- Job: to hold the tail of a drone's removable cover, which is lowered on by hand and secured without tools.
- Datum: top face of the 2 mm carbon plate below, which has one 3.2 mm hole for the post.
- The cover carries a rubber grommet: bore 5, outside 11, height 4.6 mm. Its underside must rest 7.5 mm above the datum.
- A spring clip of 1 mm wire goes on above the grommet and keeps it down.
- The cover weighs about 150 g; at 3 g it pulls with 4.4 N in any direction. With the cover off, the post gets knocked.
- The user finds the post by feel, through the grommet.
- For transport, up to 67 mm above the datum is free.
- Used outdoors; 3,000 a year.

A slim post that gets knocked, with a thread in its foot, suits metal: 6061-T6 aluminium, turned from bar. It is black anodised, because bare aluminium corrodes against wet carbon.

The base is 8 mm across and 7.5 mm high, so its shoulder is the grommet's seat. Above it a spike tapers from 5.4 to 2.4 mm. The thin end finds the 5 mm bore easily, and the thick end fills it at the shoulder, so the cover does not rattle. A 3.2 mm ball blunts the tip, 30 mm up.

The clip's cross hole is 1.2 mm wide and 12.4 mm above the plate. The grommet's top is at 12.1 mm, so the wire presses about 0.1 mm into the rubber and takes up the slack. The spike is still 4.7 mm thick there.

An M3 thread, 5 mm deep, takes a screw from below. Its drill point ends just under 1 mm below the shoulder.

The part in build123d (millimetres):

```python
"""Canopy post."""

import math
from build123d import *

POST_H = 30
POST_BASE = (8, 7.5)
POST_TAPER = (5.4, 2.4)
POST_BALL_D = 3.2
POST_TAP_DEPTH = 5
CANOPY_WALL = 1.6
GROMMET_LIP = 1.5
CLIP_HOLE = 1.2
CLIP_Z = POST_BASE[1] + 2 * GROMMET_LIP + CANOPY_WALL + 0.3  # above the post's foot; the wire presses 0.1 into the rubber


def turned(profile):
    """The solid that (radius, z) points sweep about Z."""
    with BuildPart() as piece:
        with BuildSketch(Plane.XZ):
            Polygon(*profile, align=None)
        revolve(axis=Axis.Z)
    return piece.part


(base_d, base_h), ball = POST_BASE, POST_BALL_D / 2
neck_z = POST_H - ball - math.sqrt(ball ** 2 - (POST_TAPER[1] / 2) ** 2)
with BuildPart() as post:
    add(turned([(0, 0), (base_d / 2, 0), (base_d / 2, base_h - 0.3), (base_d / 2 - 0.3, base_h), (POST_TAPER[0] / 2, base_h), (POST_TAPER[1] / 2, neck_z), (0, neck_z)]))
    with Locations((0, 0, POST_H - ball)):
        Sphere(ball)
    add(turned([(0, 0), (1.5, 0), (1.5, POST_TAP_DEPTH), (1.25, POST_TAP_DEPTH), (1.25, POST_TAP_DEPTH + 0.8), (0, POST_TAP_DEPTH + 1.55)]), mode=Mode.SUBTRACT)
    with Locations((0, 0, CLIP_Z)):
        Cylinder(CLIP_HOLE / 2, base_d, rotation=(0, 90, 0), mode=Mode.SUBTRACT)

result = post.part
```
